A motor's rotor core is four packs of 50 sheets, each pack 25 mm long. This is the last sheet of a pack; 20,000 a year.

- The other 49 sheets lock together by four pegs, 3 mm across and 0.25 high, on a 64 mm circle. This sheet must hold the last pegs but not catch the next pack.
- Shaft seat 34.04 mm, with one straight key 8 wide standing 3 proud.
- Each pack must sit 3.75° round from the one before, on that same key.
- Eight magnets lie round the core, inner diameter 77, each spanning 39° and 3.1 thick. They must be spaced evenly when glued.
- The sheet carries the magnets' flux from pole to pole.
- The stator's sheets round it are equally thick and bored 85.2.
- Low inertia is wanted.

Fifty sheets in 25 mm makes each 0.5 thick. With its ribs the sheet reaches 39.3 mm in radius, so it can be punched from the waste inside the 42.6 mm stator bore: same strip, same die, M400-50A.

Where other sheets have pegs, this one is pierced through with 3 mm holes. The last pegs sink 0.25 into them and nothing stands out behind, so the packs part here.

Four keyways lie 93.75° apart. The poles repeat every 90°, so moving a pack to its next keyway shifts its magnets by the 3.75° wanted. A 2.5 mm index hole marks the first keyway.

Eight ribs, 3.6 wide and 0.8 high, fill most of the 4 mm between magnets and space them. Eight 10 mm holes save inertia. They lie under the middles of the poles, where the flux divides and the core carries least.

The model, in build123d:

```python
"""Rotor end lamination. Pierced where the others have their pegs, it ends a pack."""

import math
from build123d import *

LAMINATION = 0.5
SLOTS = 24
POLES = 8
SEGMENTS = 4
CORE_D = 77
CORE_HOLE_CIRCLE, CORE_HOLE_D = 56, 10
INTERLOCK_CIRCLE = 64
INTERLOCK_D = 3
INDEX_R, INDEX_D = 25, 2.5  # marks the first keyway, and takes the pin of the jig that clocks each pack
KEY_W, KEY_H, KEY_DEPTH = 8, 7, 4
CORE_SEAT_D = 34
SLOT_ANGLE = 360 / SLOTS
SKEW = SLOT_ANGLE / SEGMENTS  # from one ring of magnets to the next: one slot in all, which cancels cogging


def polar(radius, degrees):
    return radius * math.cos(math.radians(degrees)), radius * math.sin(math.radians(degrees))


POLE_RIB = (CORE_D / 2 + 0.8, 3.6)  # radius and width of the ribs that space the magnets
CORE_KEYWAY = (CORE_SEAT_D / 2 + KEY_H - KEY_DEPTH + 0.3, KEY_W + 0.1, 0.4)  # reach, width, corner
CORE_KEYWAYS = [180 / POLES + 90 * j + (j - (SEGMENTS - 1) / 2) * SKEW for j in range(SEGMENTS)]  # each of the four packs takes the key in the next
INDEX_HOLE = polar(INDEX_R, CORE_KEYWAYS[0] + SKEW)
INTERLOCKS = [polar(INTERLOCK_CIRCLE / 2, 3 * 180 / POLES + 90 * k) for k in range(4)]


def rotor_sheet():
    with BuildPart() as lamination:
        with BuildSketch():
            Circle(CORE_D / 2)
            with PolarLocations(POLE_RIB[0] - 1, POLES, 180 / POLES):
                RectangleRounded(2, POLE_RIB[1], 0.3)
            Circle(CORE_SEAT_D / 2, mode=Mode.SUBTRACT)
            for angle in CORE_KEYWAYS:
                RectangleRounded(*CORE_KEYWAY, rotation=angle, align=(Align.MIN, Align.CENTER), mode=Mode.SUBTRACT)
            with PolarLocations(CORE_HOLE_CIRCLE / 2, POLES):
                Circle(CORE_HOLE_D / 2, mode=Mode.SUBTRACT)
            with Locations(INDEX_HOLE):
                Circle(INDEX_D / 2, mode=Mode.SUBTRACT)
        extrude(amount=LAMINATION)
    return lamination.part


with BuildPart() as lamination:
    add(rotor_sheet())
    with Locations(*INTERLOCKS):
        Hole(INTERLOCK_D / 2)

result = lamination.part
```
